- Holds a fixed steel pin, 3 x 24 mm, that works the scissors of a tufting head as they move past it.
- Datum: the head's axis on top of its deck; y back, z up.
- The pin lies along y at x 0, z 4, and ends at y 1. It passes through the fixed blade (y −3.4 to −1), in an upright slot 4 mm wide, and the moving blade (y −1 to 0.5).
- Deck: 48 mm across with a 26 mm hole; M3 threads at x ±4.5, y −20.
- Guide rods, 6 mm, stand at x ±12, y −13.
- A slider comes down to z 11.
- Load: allow 25 N on the pin, 800 times a minute.
- 500 needed yearly; lint and a little oil.

The pin should be held as near the blades as possible. The block therefore reaches from y −23, 1 mm behind the deck's front edge, over the hole to y −4.5, 1.1 mm short of the fixed blade. The moving blade then loads the pin only about 4.3 mm from its support: 25 × 4.3 × 32 ÷ (π × 3³) = 41 N/mm², little for hardened steel.

Width and height come from the neighbours. At 16 mm wide it passes 1 mm inside each guide rod. In front of the rods it widens to 25 mm, so that a shoulder at y −16 bears on both; its front corners stand 2.2 mm out over the deck's round edge. At 8 mm high, with low screw heads on top, it stays under the slider.

It is 6061-T6 flat bar, 25 × 8 mm, sawn to 18.5 mm, milled to 16 mm wide behind the shoulder, and drilled in a jig that stops against the shoulder, so that the pin's hole is square to it. The pin's hole is reamed to 2.98 mm right through, so the pin is pressed in over 18.5 mm and ends flush with the block's front. Two 3.4 mm holes take the deck's screws, one on each side of the pin with 1.3 mm of metal between. These holes don't square the pin: with 0.2 mm of play round screws only 9 mm apart, they alone would let the block turn until the pin is 0.8 mm off centre at the fixed blade, where the slot leaves it 0.5 mm a side. The shoulder does: the block is pushed back against both rods while its screws are tightened. It can then only shift sideways by the holes' 0.2 mm, which leaves the pin at least 0.5 − 0.2 = 0.3 mm from the slot's sides.

CAD program (CadQuery, mm):

```python
"""Trip block. Its pin passes the fixed blade and runs right through the moving blade's cam slot"""

import cadquery as cq

RIGHT, LEFT = 1, -1
SIDES = (RIGHT, LEFT)
CLEARANCE = {2.5: 2.9, 3: 3.4, 3.5: 3.9, 4: 4.5, 5: 5.5}
LEAD_IN = 0.3  # chamfer at seats, dowel holes and shaft ends
PIN_GRIP = 0.02
TRIP_Z, TRIP_PIN, TRIP_BLOCK_W, TRIP_BLOCK_Y, TRIP_BLOCK_H = 13, (3, 24), 16, (-23, -4.5), 8  # the pin is pressed in flush with the block's front
NOSE_TOP = 9
DECK_SCREW_X, DECK_SCREW_Y = 4.5, 20
HEAD_ROD_D, HEAD_ROD_Y = 6, 13
TRIP_FRONT_W, TRIP_SHOULDER = 25, -HEAD_ROD_Y - HEAD_ROD_D / 2  # the wide front bears on both guide rods, which keep the pin square


def extent(span):
    return span[1] - span[0]


TRIP_SCREWS = [(side * DECK_SCREW_X, -DECK_SCREW_Y) for side in SIDES]

front = cq.Workplane("XY", origin=(0, TRIP_BLOCK_Y[0], 0)).box(
    TRIP_FRONT_W, TRIP_SHOULDER - TRIP_BLOCK_Y[0], TRIP_BLOCK_H, centered=(True, False, False)
)
block = (
    cq.Workplane("XY", origin=(0, TRIP_BLOCK_Y[0], 0))
    .box(TRIP_BLOCK_W, extent(TRIP_BLOCK_Y), TRIP_BLOCK_H, centered=(True, False, False))
    .union(front)
)

# Reamed pin hole, with a lead-in at the front
block = (
    block.copyWorkplane(cq.Workplane("XZ", origin=(0, TRIP_BLOCK_Y[0], TRIP_Z - NOSE_TOP)))
    .hole(TRIP_PIN[0] - PIN_GRIP)
    .faces("<Y")
    .edges("%CIRCLE")
    .chamfer(LEAD_IN)
)

# Clearance holes for the deck screws
block = (
    block.copyWorkplane(cq.Workplane("XY", origin=(0, 0, TRIP_BLOCK_H)))
    .pushPoints(TRIP_SCREWS)
    .hole(CLEARANCE[3])
)

result = block
```
